On a 1/10 rock crawler, this bracket carries the top of a shock absorber and the foot of a body post. It serves the front right corner and, turned round, the rear left.

Datum: the rear one of two M3 screw positions on the rail's outer face, at the rail's mid-height. X runs forward, outboard is to the right.

- Rail: a channel of 1.5 mm steel, 12.5 mm high and 6 mm wide over its top, its bends 2.5 mm in outside radius; second screw position 25 mm forward. The M3 x 10 screws form their thread in nylon blocks behind it.
- Shock's upper ball: 14 mm forward, 11.4 outboard, 31 up; 7 mm wide along X, 3 mm bore. The shock hangs almost straight down and must swing; it is 12.6 mm across from 7.6 mm below the ball, and 15.6 mm from 23 mm below.
- Body post: upright, 7.7 mm forward and 3 inboard; its foot will be made to suit.
- Load: the truck's whole 35 N on one wheel gives 51 N upward at the ball.
- Outdoors, with mud and tumbles.
- 10,000 a year.

The load acts 11.4 mm outside the rail, so it tries to tip the bracket inward as well as lift it. I mould it in glass-filled nylon, which gives the plate, ears and socket in one piece at this volume.

A 2.4 mm plate lies on the rail's face and takes the two M3 screws. Above them a lip, 3.3 mm thick, reaches 5.6 mm over the rail's top. It stands 0.1 mm clear of the rail, so it touches only once the bracket has tipped by about 1°, and serves as a backstop in a tumble. Until then the screws hold the tipping in tension. The plate bears on the rail's flat face up to 3.7 mm above them, so they share 51 × 11.4 / 3.7 = 157 N. Each has 6 mm of thread in nylon, which at a cautious 20 MPa in shear holds π × 3 × 6 × 20 = 1,100 N.

The ball sits between two ears with 7 mm between their faces, so its screw is held at both ends instead of bending as a cantilever. The screw passes a 3.2 mm hole in the front ear and forms its thread in the rear one.

The post's socket is 8.8 mm across with a tapered hole of 5.6 mm at its mouth. It ends 26 mm up, below the ears' round ends. A 2.5 mm cross hole takes a screw that holds the post.

The model, in CadQuery:

```python
"""Mirrored tower. X forward, Y left, Z up; the brief's datum is at (127, -39, 0)."""

from math import radians, tan
import cadquery as cq

DRAFT = 0.6
M2, M3 = 2, 3
PILOT = {M2: 1.6, M3: 2.5}  # cored for thread-forming screws
CLEAR = {M2: 2.3, M3: 3.2}
RAIL_Y = 39
RAIL_H = 12.5
TOWER_X = (127, 152)
TOWER_T, POST, SHOCK_EAR = 2.4, (134.7, 36), 9.8  # its plate, its body post socket; the outside of its second ear, from the shock
POST_TOP = 26  # the socket ends under the ears, so that the mould's halves can lean between them
BALL_W = 7
SHOCK_TOP = (141, 50.4, 31)
X, Y, Z = cq.Vector(1, 0, 0), cq.Vector(0, 1, 0), cq.Vector(0, 0, 1)


def plate(u0, u1, v0, v1):
    return [(u0, v0), (u1, v0), (u1, v1), (u0, v1)]


def prism(axis, start, end, points):
    """An outline in (y, z) or (x, z), drawn along the third axis."""
    if axis == "x":
        return cq.Workplane("YZ", origin=(start, 0, 0)).polyline(points).close().extrude(end - start)
    return cq.Workplane("XZ", origin=(0, start, 0)).polyline(points).close().extrude(start - end)


def blade(start, end, points, true_y):
    """A lug that stands across the mould's pull: its cheeks close in along the pull and have their size at true_y."""
    lean = (true_y - RAIL_Y) * tan(radians(DRAFT))
    wedge = (
        cq.Workplane("XY")
        .polyline([(start - lean, RAIL_Y), (end + lean, RAIL_Y), (end, true_y), (start, true_y)])
        .close()
        .extrude(2 * POST_TOP)
    )
    return prism("x", start - 1, end + 1, points).intersect(wedge)


def pin(at, way, d, length, draft=0):
    if draft:
        return cq.Workplane(obj=cq.Solid.makeCone(d / 2, d / 2 - length * tan(radians(draft)), length, cq.Vector(*at), way))
    return cq.Workplane(obj=cq.Solid.makeCylinder(d / 2, length, cq.Vector(*at), way))


def make_tower():
    """Front left or rear right; heights from the rail's middle."""
    x, y, z = SHOCK_TOP
    ear = x + SHOCK_EAR
    tower = (
        prism("y", RAIL_Y, RAIL_Y + TOWER_T, [(122.5, -5), (155.5, -5), (155.5, 5), (ear, 20), (ear, 23), (140.5, 23), (139, POST_TOP), (129, POST_TOP), (122.5, 6)])
        .edges("|Y and <Z")
        .fillet(2)
        .union(prism("y", RAIL_Y, RAIL_Y - 5.6, plate(126, 150, RAIL_H / 2 + 0.1, RAIL_H / 2 + 3.4)))
        .union(pin((*POST, 9), Z, 8.8, POST_TOP - 9))
        .union(prism("y", RAIL_Y, POST[1], plate(POST[0] - 4.4, POST[0] + 4.4, 9, POST_TOP)))
        .union(blade(x - 10.6, x - 7, [(RAIL_Y, 3), (44, 8), (y + 2.4, POST_TOP), (RAIL_Y, POST_TOP)], y + 2.6))
        .union(prism("x", x - 10.6, x - 7, [(y - 6.4, POST_TOP), (y + 2.4, POST_TOP), (y + 3.6, z - 1), (y - 2, z + 3)]))
        .union(pin((x - BALL_W / 2, y, z), -X, 8, 7.1))
        .union(blade(ear - 2.8, ear - 0.2, [(RAIL_Y, 10), (43, 12), (49.5, 23), (RAIL_Y, 23)], y))
        .union(prism("x", ear - 2.8, ear - 0.2, [(44.5, 23), (49.5, 23), (y + 3, z - 2), (y - 3.6, z)]))
        .union(pin((x + BALL_W / 2, y, z), X, 8, SHOCK_EAR - BALL_W / 2))
        .cut(pin((x, y, z), -X, PILOT[M3], 12))
        .cut(pin((x, y, z), X, CLEAR[M3], 12))
        .cut(pin((*POST, 23), -X, PILOT[M3], 5))  # for the body post's screw
        .cut(pin((*POST, POST_TOP), -Z, 5.6, POST_TOP - 10.8, DRAFT))
    )
    for at in TOWER_X:
        tower = tower.cut(pin((at, RAIL_Y, 0), Y, CLEAR[M3], 3))
    return tower


def make_mirrored_tower():
    return make_tower().mirror("XZ")


result = make_mirrored_tower()
```
